- Silver ornament on the outside of a robotic mower's drive wheel; 80,000 a year.
- Datum: the wheel's outer face, z 0, on its axis, z outward; mm.
- The face: a shallow seat of 87.6 radius. Six spokes, 23 wide with round inner ends at 31 radius, stand between pockets that reach out to 82.5 radius.
- Twelve windows, 3.3 × 2.1, go through bosses that end at z −9: six at 36.5 radius on the spokes, six at 85.6 radius midway between them. With one spoke along +x, all have their long sides along x, and their middles are 0.3 off these places in y: toward −y for those at 0° to 150°, toward +y for those at 180° to 330°.
- The tread's edge stands at z 3; the trim should stay below it, so that walls scrape the tread first.
- Must go on by hand in one push and survive sun, mud and a stiff brush.

Colour and sun point to ASA, moulded in silver so that there is no paint to chip. The trim is a flat plate 2.4 mm thick, 0.6 mm below the tread's edge.

It follows the wheel's face with half a millimetre to spare at the pockets. Five spokes are cut out to open loops with 4 mm bands, which show the dark wheel between them. The sixth is left solid as an accent.

Such a thin, open shape would lift between its fixings if it had only a few. So it has twelve snap legs: one at the inner end of each spoke and one in the rim between each pair. Each leg is 3 mm wide and 1.3 mm thick, with a 0.6 mm barb that catches behind its boss. The barbs stand 9.2 mm down, 0.2 mm past the ends of the bosses. At exactly 9 mm they would have no play, and a leg moulded slightly short wouldn't snap out. Even if the trim lifts by that 0.2 mm, it stays 0.4 mm below the tread's edge.

The barbs all point along one line, half each way. Two sliding combs can then form all twelve.

The model, in CadQuery:

```python
"""Wheel trim."""

import math
import cadquery as cq

SPOKES = 6
SPOKE_WIDE = 23
SPOKE_TIP = 31
DISH_R = 82.5
TRIM_R = 87.3
TRIM_BAND = 4
TRIM_THICK = 2.4
TRIM_LEG_R, TRIM_LEG = (36.5, 85.6), (3, 1.3, 9.2)    # snap legs: width, thickness, length to the barb, with 0.2 of play behind the boss


def tan(degrees):
    return math.tan(math.radians(degrees))


def polar(r, degrees):
    return r * math.cos(math.radians(degrees)), r * math.sin(math.radians(degrees))


def star(r, wide, tip, height):
    """A wheel's dish: a disc that six round-ended spokes reach into."""
    reach = 80
    spokes = (
        cq.Workplane("XY")
        .polarArray(tip + reach / 2, 0, 360, SPOKES)
        .slot2D(reach, wide)
        .extrude(height)
    )
    return cq.Workplane("XY").circle(r).extrude(height).cut(spokes)


def trim_legs():
    """Each leg's place and turn, its barb toward +Y; half of them face each way."""
    return [(polar(r, (k + n / 2) * 360 / SPOKES), 180 * (k >= SPOKES / 2)) for n, r in enumerate(TRIM_LEG_R) for k in range(SPOKES)]


slot = SPOKE_WIDE - 1 - 2 * TRIM_BAND
wide, thick, long = TRIM_LEG

slots = (
    cq.Workplane("XY")
    .polarArray(72, 360 / SPOKES, 360 - 2 * 360 / SPOKES, SPOKES - 1)
    .slot2D(60, slot)
    .extrude(TRIM_THICK)
)
trim = (
    cq.Workplane("XY")
    .circle(TRIM_R)
    .extrude(TRIM_THICK)
    .cut(star(DISH_R + 0.5, SPOKE_WIDE - 1, SPOKE_TIP + 0.5, TRIM_THICK))
    .cut(slots)
)

face = thick / 2
shrink = (long + 2) * tan(0.6)
draft = (
    cq.Workplane("XY")
    .rect(wide, 2 * wide)
    .workplane(offset=-long - 2)
    .rect(wide - 2 * shrink, 2 * wide - 2 * shrink)
    .loft(ruled=True)
)
leg = (
    cq.Workplane("YZ")
    .polyline([
        (-face - 0.05, 0),
        (0.1 - face, -long - 2),
        (face - 0.3, -long - 2),
        (face + 0.6, -long - 0.45),
        (face + 0.6, -long),
        (face, -long),
        (face, 0),
    ])
    .close()
    .extrude(wide, both=True)
    .intersect(draft)
)
for (x, y), turn in trim_legs():
    trim = trim.union(leg.rotate((0, 0, 0), (0, 0, 1), turn).translate((x, y, 0)))

result = trim
```
